A connector block stands on the flat top of a motor housing, and this gasket keeps coolant out of the joint at up to 118 °C. From the middle of the block's 40 mm square foot, bare metal pads fill the corners beyond 10.5 mm lengthwise and 13 mm crosswise; they stand 0.8 mm above the rest of the foot, touch the housing and must stay clean for earthing. Wires pass through a cavity 28 mm long and 15.5 mm wide, crossed by an arm 15 mm long and 31 mm wide, above a 24 x 15 mm opening that lies 3.5 mm off centre lengthwise; the yearly need is 3,000.

Heat and coolant point to FKM, and a flat shape like this comes off a steel-rule die in one stroke.

The pads fix the closed gap at 0.8 mm. A 1 mm sheet is then squeezed by 20 %, however hard the screws are pulled.

The outline is the 40 mm square with its four corners cut away, 0.3 mm clear of the pads, so no rubber gets under the metal contact. All four screws stand in those corners, and the gasket needs no screw holes. The opening follows the cavity, 0.3 mm larger all round. The narrowest strip of rubber, between an arm and a pad, is still 2.4 mm wide.

CAD program (FreeCAD, mm):

```python
"""Block gasket."""

import math

import FreeCAD as App
import Part
from FreeCAD import Vector

GASKET_T = 1
FOOT = 40
ROOM_L = 28
ROOM_W = 15.5
ARM_L = 15
ARM_W = 31
FOOT_PADS = (10.5, 13)
PAD_PLAY = 0.3


def mirrored(points):
    """A closed outline from its half above the x axis."""
    return [*points, *[(p[0], -p[1], *p[2:]) for p in reversed(points)]]


def outline(points):
    """A face through square corners (u, v) or (u, v, radius)."""
    spots = [Vector(p[0], p[1], 0) for p in points]
    corners = []
    for i, p in enumerate(points):
        radius = p[2] if len(p) > 2 else 0
        back = (spots[i - 1] - spots[i]).normalize() * radius
        ahead = (spots[(i + 1) % len(spots)] - spots[i]).normalize() * radius
        middle = spots[i] + (back + ahead) * (1 - math.sqrt(0.5))
        corners.append((spots[i] + back, middle, spots[i] + ahead, radius))

    edges = []
    for i, (start, middle, end, radius) in enumerate(corners):
        edges.append(Part.LineSegment(corners[i - 1][2], start).toShape())
        if radius:
            edges.append(Part.Arc(start, middle, end).toShape())
    return Part.Face(Part.Wire(edges))


def room_outline(grow=0):
    """Plan of the room inside the power block: a passage with an arm on each side."""
    l, w, a, b = ROOM_L / 2 + grow, ROOM_W / 2 + grow, ARM_L / 2 + grow, ARM_W / 2 + grow
    return mirrored([(l, w, 2), (a, w, 1.5), (a, b, 2), (-a, b, 2), (-a, w, 1.5), (-l, w, 2)])


def between_pads(side, pads, play=0):
    """A square less its four corners; with play, its own corners are rounded."""
    h, x, y, r = side / 2, pads[0] - play, pads[1] - play, (0.5,) if play else ()
    quarter = [(h, y, *r), (x, y, *r), (x, h, *r)]
    return mirrored([*quarter, *[(-p[0], *p[1:]) for p in reversed(quarter)]])


BLOCK_GASKET = between_pads(FOOT, FOOT_PADS, PAD_PLAY)

gasket = outline(BLOCK_GASKET).extrude(Vector(0, 0, GASKET_T))
room = outline(room_outline(0.3)).extrude(Vector(0, 0, GASKET_T))

result = gasket.cut(room)
Part.show(result)
```
